A wall printer stands on three identical stands. This part is the horizontal base of a stand. Positions are measured along it from the upright post's axis, with the wall in front.

- Carries a post, 60 wide and 30 deep, with two M8 threads in its lower end, 15 mm either side of the middle.
- Carries a brace of the same section, leaning 20 degrees from upright toward the post. Its axis meets the top face 303 mm behind the post's; it has the same two M8 threads.
- An angle bracket behind the post needs two M6 fixings, 49 mm back and 15 mm either side.
- Two castors below, pivots 335 mm in front and 315 mm behind. Plates are 48 wide and 66 long, with M6 holes at 30 x 52 mm.
- Load: 460 N down through the post, and a 70 N m forward moment.
- No longer than 420 mm either way from the post.
- 600 a year, used indoors.

Every fixing on this part sits 15 mm either side of the middle, which is where a stock 30 x 60 profile has its slots. So it is a sawn length of that profile in 6063-T6. Castors and angle bracket then need no holes, only slot nuts.

It is 742 mm long, enough to carry both castor plates fully, with 8 mm to spare in front and 18 behind.

Post and brace are held by M8 screws from below. Their 14 mm counterbores leave 20 mm of profile under the heads. For the post that keeps an 8 mm head 2 mm inside the underside. The brace's two bores are tilted 20 degrees, in line with its threads, so these heads seat squarely too, and stay about 1.5 mm inside. They lie under the rear castor's plate, so that castor goes on after the brace.

The mill sinks the four seats, and the piece is anodised.

CAD program (CadQuery, mm):

```python
"""Foot. Its origin is the middle of its front end, 376 in front of the post's axis; z runs back, and y points down."""

import math
import cadquery as cq

RIGHT = (1, 0, 0)
CLEARANCE = {8: 9}


def pair(half, middle=0):
    return (middle - half, middle + half)


PROFILE_W, PROFILE_H, PROFILE_R = 60, 30, 2
SLOT_X = pair(15)
SLOT_W, SLOT_LIP, SLOT_ROOM, SLOT_SIDE, SLOT_DEPTH = 8.2, 2.1, 16.5, 4.6, 9
CORE_D, CORNER_VOID_D, CORNER_VOID_IN = 6.8, 3.4, 3.4
FOOT_FRONT = -376
FOOT_L = 742
BRACE_ANGLE = 20
BRACE_RISE = 835
BRACE_Y = PROFILE_H / 2 + BRACE_RISE * math.tan(math.radians(BRACE_ANGLE)) - PROFILE_H / 2 / math.cos(math.radians(BRACE_ANGLE))
CORE_SEAT = 20
SEAT_BORE = {8: 14}


def seated(body, m, seat, way, depth):
    """A counterbore in a profile, one for each slot; the seat is where the screws' heads sit."""
    places = cq.Workplane(cq.Plane(seat, RIGHT, way)).pushPoints([(x, 0) for x in SLOT_X])
    clearance = places.circle(CLEARANCE[m] / 2).extrude(-depth)
    heads = (
        cq.Workplane(cq.Plane(seat, RIGHT, way))
        .pushPoints([(x, 0) for x in SLOT_X])
        .circle(SEAT_BORE[m] / 2)
        .extrude(PROFILE_H)
    )
    return body.cut(clearance).cut(heads)


def profile(length):
    half, floor = PROFILE_H / 2, SLOT_ROOM / 2 - (SLOT_DEPTH - SLOT_SIDE)
    flank = [(SLOT_W / 2, half + 1), (SLOT_W / 2, half - SLOT_LIP), (SLOT_ROOM / 2, half - SLOT_LIP), (SLOT_ROOM / 2, half - SLOT_SIDE), (floor, half - SLOT_DEPTH)]
    void = [(SLOT_SIDE, half - SLOT_LIP), (SLOT_SIDE, SLOT_ROOM / 2), (SLOT_DEPTH, floor)]
    void += [(x, -y) for x, y in void[::-1]]

    body = (
        cq.Workplane("XY")
        .box(PROFILE_W, PROFILE_H, length, centered=(True, True, False))
        .edges("|Z")
        .fillet(PROFILE_R)
    )
    slot = cq.Workplane("XY").polyline([(-x, y) for x, y in flank] + flank[::-1]).close().extrude(length)
    for x in SLOT_X:
        for turn in (0, 180, -math.copysign(90, x)):
            body = body.cut(slot.rotate((0, 0, 0), (0, 0, 1), turn).translate((x, 0, 0)))

    middle = cq.Workplane("XY").polyline([(-x, y) for x, y in void] + void[::-1]).close().extrude(length)
    cores = cq.Workplane("XY").pushPoints([(x, 0) for x in SLOT_X]).circle(CORE_D / 2).extrude(length)
    corners = (
        cq.Workplane("XY")
        .rarray(PROFILE_W - 2 * CORNER_VOID_IN, PROFILE_H - 2 * CORNER_VOID_IN, 2, 2)
        .circle(CORNER_VOID_D / 2)
        .extrude(length)
    )
    return body.cut(middle).cut(cores).cut(corners)


tilt_sin, tilt_cos = math.sin(math.radians(BRACE_ANGLE)), math.cos(math.radians(BRACE_ANGLE))
POST_SEAT = (0, CORE_SEAT - PROFILE_H / 2, -FOOT_FRONT)
BRACE_SEAT = (0, CORE_SEAT * tilt_cos - PROFILE_H / 2, BRACE_Y - FOOT_FRONT + CORE_SEAT * tilt_sin)

foot = profile(FOOT_L)
foot = seated(foot, 8, POST_SEAT, (0, 1, 0), PROFILE_H)
foot = seated(foot, 8, BRACE_SEAT, (0, tilt_cos, tilt_sin), PROFILE_H)

result = foot
```
